A toy robot's face needs a smile. It plugs onto two pegs that point forward from the face, 24 mm apart and level with each other; take the point midway between them as the datum. The pegs are 4 mm thick, 4.09 mm across the two narrow crests that grip, and 3.5 mm long, and stand on collars that your piece rests against.

The face is 66 mm wide. The eyes begin 24 mm above the pegs, and the face ends 15 mm below them. Nothing limits you in front.

There is no load beyond a child's fingers plugging and pulling. In other builds four of these pieces should join end to end into a full ring, and take 4 mm pegs from the front. Indoors, 20,000 a year.

Four pieces to a ring means a quarter circle. With a mean radius of 30 mm and a width of 8 mm it spans 48 mm, so it sits well inside the face, and its low middle reads as a smile.

One end carries a 4 mm peg, 2 mm long, and the other a hole 2.5 mm deep, so quarters chain together without bottoming.

The two sockets in the back are 3.7 mm deep for the 3.5 mm pegs. In a 6 mm thickness with a 0.8 mm recess in front, 1.5 mm of plastic still covers them, so they don't show. They lie on the arc's centre line, 27.5 mm below the level of its centre. Five 4 mm holes go right through for other pegs.

I mould it in ABS. Everything draws front to back except the hole in the end, which needs a side pin.

The part in FreeCAD (millimetres):

```python
"""Mouth. Quarter ring from +x to +y, with a peg at one end and a hole at the other.

The origin is the arc's centre at mid-thickness, 27.5 mm above the point midway between the face's two pegs.
z points forward from the face, and the diagonal between +x and +y points down.
"""

import math
import FreeCAD as App
import Part
from FreeCAD import Vector

DRAFT = 0.6  # on all deep walls of the mouldings
TAPER = math.tan(math.radians(DRAFT))
GRIP = 0.09
CREST_W, RELIEF = 1, 0.02  # beside its two crests a stud is clear of the hole, which is only pressed oval: 10 to 20 N pull it out
PITCH = 12
THICK = 12
SMALL = 4
LAND = 2.2
ARC_R, ARC_W, ARC_T = 30, 8, 6
ARC_HOLE_ANGLE, ARC_HOLE_R, ARC_PEG, ARC_END_HOLE = 33, 29.5, 2, 2.5
MOUTH_PEG = 3.5
MOUTH_RISE = math.sqrt(ARC_R ** 2 - PITCH ** 2)  # from the face's two pegs to the centre of the arc
ORIGIN, X, Z = Vector(0, 0, 0), Vector(1, 0, 0), Vector(0, 0, 1)


def drafted_block(x0, x1, y0, y1, height, angle=DRAFT):
    """Block on the xy plane that narrows upward by the draft angle on all four sides."""
    t = height * math.tan(math.radians(angle))
    # a wedge narrows along y, so it is turned upright
    block = Part.makeWedge(x0, 0, -y1, -y1 + t, x0 + t, x1, height, -y0, -y0 - t, x1 - t)
    block.rotate(ORIGIN, X, 90)
    return block


def drafted_quarter(outer, inner, x, y, height, angle=DRAFT):
    """Part of a ring beyond x and y, on the xy plane, that narrows upward by the draft angle on all walls."""
    t = height * math.tan(math.radians(angle))
    ring = Part.makeCone(outer, outer - t, height).cut(Part.makeCone(inner, inner + t, height))
    ring.rotate(ORIGIN, Z, 180)  # the seams lie outside the quarter
    return ring.common(drafted_block(x, x + 2 * ARC_R, y, y + 2 * ARC_R, height, angle))


def revolve_section(*points):
    """Turns a section of (radius, z) points about the z axis."""
    corners = [Vector(r, 0, z) for r, z in points]
    return Part.Face(Part.makePolygon(corners + corners[:1])).revolve(ORIGIN, Z, 360)


def row(count, step=PITCH):
    """Places of evenly spaced holes, about zero."""
    return [(k - (count - 1) / 2) * step for k in range(count)]


def relieve(stud, hole, length):
    """Cuts a stud back under the size of its hole, but for two narrow crests; the first lies toward +x."""
    r, height = hole / 2 - RELIEF, length + 1
    core = Part.makeCone(r, r - height * TAPER, height)
    crests = drafted_block(-hole, hole, -CREST_W / 2, CREST_W / 2, height)
    section = core.fuse(crests).removeSplitter()
    section.translate(Vector(0, 0, -0.4))
    return stud.common(section).removeSplitter()


def plug_side(hole, length):
    """Section of a plug from its root to its chamfered tip: it follows the taper of the hole, and its last part is straight."""
    r, tip = (hole + GRIP) / 2, length - 0.4
    straight = max(0, tip - LAND)
    points = [(0, -0.4), (r + (straight + 0.4) * TAPER, -0.4), (r, straight), (r, tip), (r - 0.3, length)]
    return points


def peg(length):
    """Peg of the 4 mm system."""
    return relieve(revolve_section(*plug_side(SMALL, length), (0, length)), SMALL, length)


def tapered_hole(d, land=LAND):
    r, past = d / 2, THICK / 2 + 1
    wide = r + (past - land) * TAPER
    return revolve_section((0, -past), (wide, -past), (r, -land), (r, land), (wide, past), (0, past))


middle = App.Rotation(Z, 45)
holes = [middle.multVec(Vector(ARC_HOLE_R, y, 0)) for y in row(3, PITCH / 2)]
holes += [(middle * App.Rotation(Z, a)).multVec(Vector(ARC_R, 0, 0)) for a in (-ARC_HOLE_ANGLE, ARC_HOLE_ANGLE)]

half = drafted_quarter(ARC_R + ARC_W / 2, ARC_R - ARC_W / 2, 0, 0, ARC_T / 2)
part = half.fuse(half.mirror(ORIGIN, Z)).removeSplitter()

# shallow recess in the front, with a rim around each hole
depth, angle = 0.8, 5
recess = drafted_quarter(ARC_R + ARC_W / 2 - 1, ARC_R - ARC_W / 2 + 1, ARC_END_HOLE + 1, 1.5, depth, angle)
rim = SMALL / 2 + 1.2
for place in holes:
    recess = recess.cut(Part.makeCone(rim, rim + depth * math.tan(math.radians(angle)), depth, place))
recess = recess.mirror(ORIGIN, Z)
recess.translate(Vector(0, 0, ARC_T / 2))
part = part.cut(recess)

for y in (-PITCH, PITCH):  # sockets for the face's two pegs
    place = middle.multVec(Vector(MOUTH_RISE, y, -ARC_T / 2))
    part = part.cut(Part.makeCylinder(SMALL / 2, MOUTH_PEG + 0.2, place))

for place in holes:
    part = part.cut(tapered_hole(SMALL).translated(place))

stud = peg(ARC_PEG)
stud.Placement = App.Placement(Vector(ARC_R, 0, 0), App.Rotation(X, 90)) * stud.Placement
part = part.fuse(stud)
part = part.cut(Part.makeCylinder(SMALL / 2, 2 * ARC_END_HOLE, Vector(-ARC_END_HOLE, ARC_R, 0), X))

result = part.removeSplitter()
Part.show(result)
```
